Background: a robot's lower arm swings about its shoulder, and this part, fixed to the arm's back, ends the swing in both directions.

Datum: shoulder axis and the arm's back face. Angles are measured from the arm's length, anticlockwise as seen from the arm toward the wall; depths go away from the arm.

- A fixed stop at depth 16 to 31 has a pad on each side, at radius 104 to 132. The pad faces are parallel, 25 mm either side of its middle.
- Contact must come with the stop's middle at 151° and at 253°, flat on the pad.
- Peak blow: 45 kN.
- A reducer flange of 190 mm diameter lies inside, and a fixed wall lies at depth 31.
- The arm offers aluminium for threads and pins between radius 90 and 113.
- A 6 mm setting pin passes at 180°, radius 124.
- Quantity: 300 a year.

Two contacts 102° apart suggest one arc with a dog at each end, so a single part fixes the whole travel. It spans 126° to 278°, radius 96 to 135. The ring is 15 mm thick and passes the stop with 1 mm to spare. The dogs add 14 mm and end 2 mm short of the wall.

Each dog's flank is milled parallel to the stop's middle, 25 mm off it, so it meets the pad flat. A dog's root has about 900 mm², so 45 kN shears it at 50 MPa. Plain S235 is enough.

Two 10 mm dowels lie under the dogs. The nearer one takes nearly the whole blow, 573 MPa in shear, so both are hardened. Four M8 screws, heads sunk 8.5 mm, clamp the ring.

The blank is cut from thick plate. Dogs and holes are machined in one set-up, which keeps flanks and dowels true to each other.

CAD program (FreeCAD, mm):

```python
"""Stop sector. z is the shoulder axis and points toward the arm; x runs along the arm's length.
The arm's back face lies at z = 15, so z = 0 is at depth 15 and the dogs reach down to z = -14."""

import math
import FreeCAD as App
import Part
from FreeCAD import Vector


def polar(r, angle, centre=(0, 0)):
    return (centre[0] + r * math.cos(math.radians(angle)), centre[1] + r * math.sin(math.radians(angle)))


CLEAR = {3: 3.4, 4: 4.5, 5: 5.5, 6: 6.6, 8: 9, 10: 11, 14: 15.5}
SINK = {5: 9.5, 6: 11, 8: 14}  # counterbores
DOWEL_PLAY = 0.03
ZERO_D = 6
BLOCK_W = 22
BUFFER_T = 14
BUFFER_FACE = BLOCK_W / 2 + BUFFER_T
J2_ZERO_R = 124
J2_ZERO = (-J2_ZERO_R, 0)
SECTOR_IN, SECTOR_OUT, SECTOR_T, SECTOR_FROM, SECTOR_TO, SECTOR_SINK, SECTOR_CORNER = 96, 135, 15, 126, 278, 8.5, 2
SECTOR_DOG_H, SECTOR_DOG_LEAD = 14, 25
SECTOR_MEETS = [(1, SECTOR_FROM + SECTOR_DOG_LEAD), (-1, SECTOR_TO - SECTOR_DOG_LEAD)]
SECTOR_WAY = [polar(BUFFER_FACE, angle - way * 90, polar(reach, angle)) for way, angle in SECTOR_MEETS for reach in (SECTOR_IN / 2, 2 * SECTOR_OUT)[::way]]
SECTOR_PCD, SECTOR_DOWEL_D = 210, 10
SECTOR_SCREWS = [polar(SECTOR_PCD / 2, SECTOR_FROM + 19 + 38 * k) for k in range(4)]
SECTOR_DOWELS = [polar(SECTOR_PCD / 2, SECTOR_FROM + 5.5), polar(SECTOR_PCD / 2, SECTOR_TO - 5.5)]


def outline(points, z=0):
    corners = [Vector(x, y, z) for x, y in points]
    return Part.Face(Part.makePolygon(corners + corners[:1]))


inner, outer = polar(SECTOR_IN, SECTOR_FROM), polar(SECTOR_OUT, SECTOR_FROM)
corners = [
    Vector(*inner, -SECTOR_DOG_H),
    Vector(*outer, -SECTOR_DOG_H),
    Vector(*outer, SECTOR_T),
    Vector(*inner, SECTOR_T),
]
profile = Part.Face(Part.makePolygon(corners + corners[:1]))
sector = profile.revolve(Vector(0, 0, 0), Vector(0, 0, 1), SECTOR_TO - SECTOR_FROM)
sector = sector.makeFillet(SECTOR_CORNER, [e for e in sector.Edges if e.BoundBox.ZLength > SECTOR_T])
sector = sector.cut(outline(SECTOR_WAY).extrude(Vector(0, 0, -SECTOR_DOG_H)))

holes = []
for x, y in SECTOR_SCREWS:
    holes.append(Part.makeCylinder(CLEAR[8] / 2, SECTOR_T + 1, Vector(x, y, 0)))
    holes.append(Part.makeCylinder(SINK[8] / 2, SECTOR_SINK, Vector(x, y, 0)))
for spots, d in ((SECTOR_DOWELS, SECTOR_DOWEL_D + DOWEL_PLAY), ([J2_ZERO], ZERO_D)):
    for x, y in spots:
        holes.append(Part.makeCylinder(d / 2, SECTOR_DOG_H + SECTOR_T + 2, Vector(x, y, -SECTOR_DOG_H - 1)))
for hole in holes:
    sector = sector.cut(hole)

result = sector
Part.show(result)
```
